Behind this part sit the control boards of a classroom robot. It closes the rear of the robot's base around their sockets. Positions are seen from outside: x to the right of the centre line, z up from the mounting face, in mm.

- Sockets, width × height, at their centres: power 20 × 14 at (−19, 20.7); stop button 14 × 10 at (18, 18.7); network 16 × 13.5 at (−22, 52); terminals 44 × 13.5 at (12, 52). They are soldered to the boards and pass through this part.
- The base offers a recess 98 wide that ends at z = 68, with upper corners of radius 4, and is open below. Its depth can follow this part, up to 3. Its floor is upright, but the wall round it leans inward by 0.6° toward the top, as draft for casting.
- M3 threads at x = ±45, z = 16 and 56.
- Only sockets and screw heads may stand out of the base.
- The boards are cooled without a fan, and nothing thicker than 2.5 may get in.
- Yearly need: 1,500.

Everything here is an outline in one plane, so the part is a flat laser-cut blank without bends. It is 5052-H32 sheet, 1.5 mm thick, and painted like the base.

In a recess with an upright floor, 1.5 mm deep at the foot, it lies flush only at the foot. The wall leans in by 68 × tan 0.6° = 0.7 mm, so the panel's top edge stands 0.7 mm out of the base, which isn't allowed. A deeper upright floor doesn't help: at 1.5 + 0.7 = 2.2 mm the panel's foot runs 0.5 mm into the base's bottom cover, whose edge lies 1.7 mm inside the rear. So the base's designer is asked to lean the recess's floor and its four threads by the same 0.6°, with the floor 1.5 mm deep all over. There the flat panel lies flush from foot to top, and its lean takes less than 0.02 mm of the play round the sockets.

The blank measures 97.4 × 67.4 mm, which leaves 0.3 mm to the recess at each side and at the top. Each socket opening is 0.8 mm larger than its socket both ways, as the sockets' place depends on boards and standoffs. The web between network and terminals is still 3.2 mm.

The free strip between the two rows of sockets takes the vents: 13 upright slots of 9 × 2 mm at a pitch of 5, about 220 mm² in all. Their 2 mm width keeps out anything thicker, and 3 mm of metal remains between them.

Four 3.4 mm holes take the screws.

The part in build123d (millimetres):

```python
"""Rear panel, drawn flat as seen from outside: y is the height above the mounting face, and z points outward.

The first number of each socket in PORTS counts to the left of the centre line.
"""

from build123d import *

COVER_T = 3
COVER_DEPTH = 3.1
DOOR_W = 82
PANEL_W = 98
PANEL_H = 68
PANEL_T = 1.5
BOARD_T = 1.6
CLINCH_L = 12
STACK_L = 30
POWER_Z = COVER_DEPTH - COVER_T + CLINCH_L
CONTROLLER_Z = POWER_Z + BOARD_T + STACK_L
PORTS = {"power": (19, 20, 14), "stop": (-18, 14, 10), "network": (22, 16, 13.5), "terminals": (-12, 44, 13.5)}
CLEAR = {2: 2.4, 2.5: 2.9, 3: 3.4, 4: 4.5, 5: 5.5, 6: 6.6}
PANEL_SPOTS = [(y * (DOOR_W + PANEL_W) / 4, z) for y in (-1, 1) for z in (16, 56)]


def port_z(name):
    return (POWER_Z if name in ("power", "stop") else CONTROLLER_Z) + BOARD_T


def panel_blank():
    with BuildSketch() as blank:
        with Locations((0, PANEL_H / 2)):
            RectangleRounded(PANEL_W - 0.6, PANEL_H - 0.6, 4)
        for name, (y, width, height) in PORTS.items():
            with Locations((-y, port_z(name) + height / 2)):
                RectangleRounded(width + 0.8, height + 0.8, 0.5, mode=Mode.SUBTRACT)
        with Locations((0, 35)), GridLocations(5, 0, 13, 1):  # vents
            SlotOverall(9, 2, rotation=90, mode=Mode.SUBTRACT)
        with Locations(*PANEL_SPOTS):
            Circle(CLEAR[3] / 2, mode=Mode.SUBTRACT)
    return blank.sketch


with BuildPart() as panel:
    extrude(panel_blank(), PANEL_T)

result = panel.part
```
